This is the sliding member of a pod cart's lift: it joins the guides, the ball screw and the forks. Forty a year.

Datum: the faces of the four guide blocks (y = 0, forward positive), the mast's mid plane (x = 0), and the blocks' mid height (z = 0).

- **Blocks:** at x = ±110, z = ±100, each 44 wide and 78 long, M5 threads at ±16 x ±18 mm.
- **Screw:** 20 mm, axis at y = -4. Its top bearing is 66 wide, reaches y = 16, and must pass along the whole height.
- **Nut housing:** pushes up on the lower edge, M6 at x = ±48, y = 11.
- **Fork ears:** two feet at x = ±66, z = 8, M6 at ±14 x ±38.
- **Shutter:** M5 at x = ±45, z = -55 and -110.
- **Buffers:** faces 500 apart for 220 of travel, at x = ±110, y = 11.
- **Limit flags:** two on the back, M3 at x = 75 (on the right, seen from the fork tips), z = -125 ± 7 and 120 ± 7.
- **Cable chain:** its moving end hangs on the lower edge, M4 at x = -75, y = 11.

The piece itself and the guide blocks' screws must stay behind y = 25. Pod and forks pull forward with 200 N m.

Everything on this list wants a flat face in a known place, so one plate milled from aluminium 6061-T6 beats a welded frame that would have to be machined anyway.

The buffers fix its height: 500 - 220 = 280 mm, which also covers the guide blocks end to end. It is 276 mm wide and 23 mm thick. A groove 70 mm wide and 17 mm deep runs down the back and clears the top bearing by 1 mm in front and 2 mm at each side. The 6 mm left there only ties the halves together, because the nut's screws and the ears' feet all sit in full thickness beside it.

The 200 N m become about 1 kN on each pair of blocks, 500 N a block. Each ear passes on half, about 660 N on each of its upper M6 screws, in threads 14 mm deep. The block screws' heads are sunk 8 mm, because on the face they would stand past y = 25.

The part in CadQuery (millimetres):

```python
"""Carriage.

Its front face lies on y = 0 and y runs back, so the guide blocks bear on y = 23; z = 0 lies 20 below their mid height.
"""

import cadquery as cq

PITCH = {3: 0.5, 4: 0.7, 5: 0.8, 6: 1, 8: 1.25, 10: 1.5}
TAP_DRILL = {3: 2.5, 4: 3.3, 5: 4.2, 6: 5, 8: 6.8, 10: 8.5}
CLEARANCE = {3: 3.4, 4: 4.5, 5: 5.5, 6: 6.6, 8: 9, 10: 11}
COUNTERBORE = {4: 8, 5: 10, 6: 11, 8: 15}
SIDES = (1, -1)


def pm(size):
    return size, -size


def grid(us, vs):
    return [(u, v) for u in us for v in vs]


SPINE_FRONT = 70
SLOT_X = 66
RAIL_X = 110
RAIL_SEAT = SPINE_FRONT + 2
BLOCK_H, BLOCK_HOLES = 30, grid(pm(16), pm(18))
BUMPER_Y = 31
LIMIT_X = 75
FLAG_H = 40
FLAG_SCREWS = grid(pm(7), [0])  # (z, x)
FLAG_DROP = 5
CHAIN_X = -75
CARRIAGE_X, CARRIAGE_FRONT, CARRIAGE_LOW, CARRIAGE_TOP = 138, 19, -120, 160
CARRIAGE_REAR, BLOCKS_Z = RAIL_SEAT - BLOCK_H, (-80, 120)
EAR_Z = 28
EAR_FOOT_SCREWS = grid(pm(14), pm(38))
SHUTTER_SCREWS = grid(pm(45), (-35, -90))
FLAGS = grid((CARRIAGE_LOW - FLAG_DROP + FLAG_H / 2, CARRIAGE_TOP - FLAG_H / 2), [LIMIT_X])  # (z, x)
HOUSING_SCREWS = grid([BUMPER_Y - CARRIAGE_FRONT], pm(48))  # (y, x)


def about(centre, points):
    return [tuple(c + p for c, p in zip(centre, point)) for point in points]


def both_sides(points):
    return [(s * x, z) for s in SIDES for x, z in points]


def tapped(part, face, points, m, depth):
    """A blind thread; the tap drill runs three pitches further."""
    return (
        part.copyWorkplane(face)
        .pushPoints(points)
        .cboreHole(TAP_DRILL[m], m, depth, depth + 3 * PITCH[m])
    )


t = CARRIAGE_REAR - CARRIAGE_FRONT
height = CARRIAGE_TOP - CARRIAGE_LOW

# Each face looks out of the plate
front = cq.Workplane("XZ")
rear = cq.Workplane("ZX", origin=(0, t, 0))
bottom = cq.Workplane("YX", origin=(0, 0, CARRIAGE_LOW))

# passes the screw and its top bearing
channel = cq.Workplane("XY", origin=(0, 6, CARRIAGE_LOW)).box(2 * 35, t - 6, height, centered=(True, False, False))

carriage = (
    cq.Workplane("XY", origin=(0, 0, CARRIAGE_LOW))
    .box(2 * CARRIAGE_X, t, height, centered=(True, False, False))
    .cut(channel)
    .copyWorkplane(front)
    .pushPoints([p for at in grid(pm(RAIL_X), BLOCKS_Z) for p in about(at, BLOCK_HOLES)])
    .cboreHole(CLEARANCE[5], COUNTERBORE[5], 8)
)
carriage = tapped(carriage, front, both_sides(about((SLOT_X, EAR_Z), EAR_FOOT_SCREWS)), 6, 14)
carriage = tapped(carriage, front, SHUTTER_SCREWS, 5, 12)
carriage = tapped(carriage, rear, [p for at in FLAGS for p in about(at, FLAG_SCREWS)], 3, 7)
carriage = tapped(carriage, bottom, HOUSING_SCREWS, 6, 15)
carriage = tapped(carriage, bottom, [(BUMPER_Y - CARRIAGE_FRONT, CHAIN_X)], 4, 10)

result = carriage
```
